- Hub that carries a sweeping star under the front corner of a cleaning robot and connects it to its gearbox.
- Heights from the floor, on the brush's axis.
- Above: the gearbox's output has a hexagonal socket, 8.1 across flats, with its mouth at 22.5 and its floor at 30.9. A 2.2 × 9.5 thread-forming screw, put in from below, goes up into the output; its head is 4.2 across.
- Below: a rubber star from 6 to 9, 23 across at its middle, with a hexagonal hole 11 across flats. It is bonded on.
- Room: a round recess in the robot's floor, 27 across.
- Torque 0.04 N m running, 0.2 N m in a jam; 180 rpm.
- Chair legs and sills knock the star's arms, which reach out 68.
- The owner replaces the brush with a screwdriver.
- 60,000 a year.

The arms get knocked and the hub takes the shock, so it is injection moulded in nylon, which is tough.

The torque passes through two hexagons. The lower one fills the star's hole over its full 3 mm. The upper one, 7.9 mm across flats, enters the socket 8.4 mm deep. Its end is tapered, so the owner can find the socket without seeing it.

Between them, a flange 20 mm across backs the rubber and gives the bond an area. A round neck about 10 mm across bridges the height up to 22.1 mm, 0.4 mm short of the turning output's mouth.

A 5.2 mm bore from below lets the screw's head sink to 28.9 mm, so it clamps only the last 2 mm of the stem. The long bore also keeps the wall thin. The hub parts under its flange and is gated there.

CAD program (FreeCAD, mm):

```python
"""Side brush. The hub."""

import math
import FreeCAD as App
import Part
from FreeCAD import Vector

WALL, DRAFT = 2, 0.6  # mouldings
BRUSH_PHASE = 55
TUFT_Z = (6, 7.8)
BRUSH_HEX, BRUSH_TOP = 11, 9
LEDGE = 26
BOX_NOSE = 3.5
HEX = 8
SOCKET_FLOOR = 4.9
BRUSH_BOX_TURN = -20
SLOPE = math.tan(math.radians(DRAFT))


def hexagon(flats, z):
    r = flats / 2 / math.cos(math.radians(30))
    points = [Vector(r * math.cos(math.radians(a)), r * math.sin(math.radians(a)), z) for a in range(0, 360, 60)]
    return Part.makePolygon(points + points[:1])


def prism(flats, start, end, draft=DRAFT):
    """The hexagon, full size at start and leaning in by draft toward end."""
    tip = flats - 2 * abs(end - start) * math.tan(math.radians(draft))
    return Part.makeLoft([hexagon(flats, start), hexagon(tip, end)], True, True)


def hex_stem(start, end):
    """The hexagon that enters a gearbox spindle."""
    root, lead = HEX - 0.1, end - 0.6
    return prism(root, start, lead).fuse(prism(root - 2 * (lead - start) * SLOPE, lead, end, 25))


under, over, nose = TUFT_Z[0], BRUSH_TOP + 1.5, LEDGE - BOX_NOSE - 0.4
top = LEDGE + SOCKET_FLOOR
floor = top - WALL

flange = Part.makeCylinder(10, over - BRUSH_TOP, Vector(0, 0, BRUSH_TOP))
neck = Part.makeCone(5.2, 5, nose - over, Vector(0, 0, over))
stem = hex_stem(nose, top).rotated(Vector(0, 0, 0), Vector(0, 0, 1), BRUSH_BOX_TURN - BRUSH_PHASE)
hub = flange.multiFuse([neck, prism(BRUSH_HEX, BRUSH_TOP, under), stem]).removeSplitter()

bore = Part.makeCone(5.2 / 2, 5.2 / 2 - (floor - under) * SLOPE, floor - under, Vector(0, 0, under))
hole = Part.makeCylinder(2.5 / 2, top - nose, Vector(0, 0, nose))

result = hub.cut(bore).cut(hole).removeSplitter()
Part.show(result)
```
